Our clockwise rotor blade is too thick to mould in one go: no layer may be much over 6 mm. It needs a core, over which the glass-filled nylon blade is then moulded. Please design the core.

Stations are from the blade's pivot. The finished blade:

- 0 mm: round eye, 40 across, 15 thick, with a 14 mm hole for a bush
- 53 mm: chord 53, thickness 13.6
- 212 mm: chord 109, thickness 12, pitch 20 degrees
- 583 mm: chord 69, thickness 6
- 742 mm: tip, chord 50, thickness 3.6

It is thickest at a quarter of the chord. The core must sit centred in the second mould while melt rushes past, and bond well. Together they carry about 7 kN outward and must stay stiff in twist. Four per aircraft, 12,000 a year.

The core is moulded in the same glass-filled nylon as the blade. The two then bond, shrink alike and take up moisture alike.

It is a slimmer aerofoil on the blade's own camber line, 42% as thick. At the thickest station that makes 5.7 mm of core between skins of about 4, so every layer keeps within the limit. It stops at 583 mm, where the blade is down to 6 mm and can fill in one shot.

Fore and aft it starts at 5% of the chord and ends at about three quarters near the root, less further out. The thin trailing edge is left to the second shot.

Round the pivot it has an eye 32 mm across and 6 thick, with the 14 mm hole through it.

Square pips on both faces reach the blade's surface, so that the second mould holds the core in the middle. Each face has two pips a station, at 12% and 75% of the core's width. With only one, near the middle of the width, the core's edges would stand free for 36 mm on either side at 212 mm, and melt that runs ahead over one of them would tip it. There is a station every 53 mm from 53 to 530 mm. Over 159 mm between stations, 0.1 MPa more on one face would bow the warm core (about 5 GPa) by some 4 mm, more than the 3 mm of skin there; over 53 mm it bows by under 0.1 mm at 212 mm and about 0.2 mm at 500 mm. The core's ends have pips too. Its last 53 mm would otherwise stand free, and the same pressure would bend them by over 10 mm, where the skin is under 2 mm: two more stations, at 556 and 580 mm, hold them. The eye could slide along the mould's pin, so each of its faces has two pips, one on either side of the hole.

The part in CadQuery (millimetres):

```python
"""Blade spar CW."""

import math
import cadquery as cq

BLADE_R = 58
BLADE_ROOT_T = 15
BLADE_BUSH = 14
ROTOR_D = 1600
CONING = 32
BLADE_ROWS = [(18.5, -18.5, 13, 0), (23, -30, 13.6, 9), (31, -58, 13.4, 19), (36, -71, 12.8, 21), (37, -72, 12, 20), (36, -68, 11, 18.3), (35, -64, 10, 16.8), (33, -60, 9.2, 15.4),
              (31, -56, 8.4, 14.2), (29, -52, 7.6, 13.1), (27, -48, 6.8, 12.2), (25, -44, 6, 11.4), (23, -40, 5.2, 10.7), (21, -36, 4.4, 10.1), (18, -32, 3.6, 9.6)]
SPAR_FROM, SPAR_TO, SPAR_TAPER, SPAR_SHARE = 0.05, 0.76, 0.5, 0.42  # shares of the chord and of the thickness
SPAR_ROWS, SPAR_PIPS, SPAR_EYE, SPAR_EYE_T, SPAR_FLAT = 12, (*range(1, 11), 10.5, 10.94), 32, 6, 15.5  # the last two stations of pips lie between rows
PIP_POINTS, EYE_PIPS = (2, 5), [(-5, 10.5), (-5, -10.5)]  # the points of blade_line at 12% and 75% of the spar's width; spots on the eye's ring, clear of the aerofoil's root at x = 0


def turned(profile):
    """Revolves (radius, z) about z."""
    return cq.Workplane("XZ").polyline(profile).close().revolve(360, (0, 0, 0), (0, 1, 0))


def blade_line(row, face, spar=False):
    """Points from leading to trailing edge at a station: on the back (1), the camber line (0) or the face (-1)."""
    lead, trail, thick, pitch = BLADE_ROWS[row]
    span = row / (len(BLADE_ROWS) - 1)
    start, end, share = (SPAR_FROM, SPAR_TO - SPAR_TAPER * span ** 2, SPAR_SHARE) if spar else (0, 1, 1)
    spots = []
    for step in (0, 0.04, 0.12, 0.3, 0.5, 0.75, 1):
        f = start + (end - start) * step
        y = lead + (trail - lead) * f
        camber = 0.16 * (lead - trail) * f * (1 - f) * min(row / 2, 1)
        half = share * (0.6 + (thick / 2 - 0.6) * 3.08 * f ** 0.5 * (1 - f) ** 1.5)
        spots.append(cq.Vector(span * (ROTOR_D / 2 - BLADE_R), y, y * math.tan(math.radians(pitch)) + camber + face * half + CONING * span ** 1.3))
    return spots


def blade_section(row, spar=False):
    back, face = blade_line(row, 1, spar), blade_line(row, -1, spar)
    return cq.Wire.assembleEdges([
        cq.Edge.makeSpline(back),
        cq.Edge.makeLine(back[-1], face[-1]),
        cq.Edge.makeSpline(face[::-1]),
        cq.Edge.makeLine(face[0], back[0]),
    ])


def blade_body():
    aerofoil = cq.Solid.makeLoft([blade_section(row) for row in range(len(BLADE_ROWS))])
    root = turned([(0, -BLADE_ROOT_T / 2), (19.9, -BLADE_ROOT_T / 2), (20, 0), (19.9, BLADE_ROOT_T / 2), (0, BLADE_ROOT_T / 2)])
    return cq.Workplane(obj=aerofoil).union(root)


def spar_body():
    """Its pips centre it in the second mould: on each face two at every station, and two on the eye."""
    pips = [cq.Vector(x, y, 0) for x, y in EYE_PIPS]
    for row in SPAR_PIPS:
        near, far = blade_line(math.floor(row), 0, True), blade_line(math.ceil(row), 0, True)
        pips += [near[k] + (far[k] - near[k]) * (row % 1) for k in PIP_POINTS]

    # the eye, drafted 2 degrees both ways from its middle, with a flat at its end
    r, h = SPAR_EYE / 2, SPAR_EYE_T / 2
    tip = r - h * math.tan(math.radians(2))
    eye = turned([(0, -h), (tip, -h), (r, 0), (tip, h), (0, h)])
    eye = eye.cut(cq.Workplane("XY").box(10, 2 * SPAR_EYE, 2 * SPAR_EYE_T).translate((-SPAR_FLAT - 5, 0, 0)))

    spar = cq.Workplane(obj=cq.Solid.makeLoft([blade_section(row, True) for row in range(SPAR_ROWS)])).union(eye)

    # square pips, up and down
    peg = cq.Workplane("XY").rect(4, 4).extrude(9, taper=3)
    pegs = peg.union(peg.mirror("XY"))
    for pip in pips:
        spar = spar.union(pegs.translate(pip))
    return spar


def make_blade_spar_ccw():
    """The first of the blade's two shots"""
    bush = cq.Workplane("XY").circle(BLADE_BUSH / 2).extrude(BLADE_ROOT_T, both=True)
    return blade_body().intersect(spar_body()).cut(bush)


result = make_blade_spar_ccw().mirror("XZ")
```
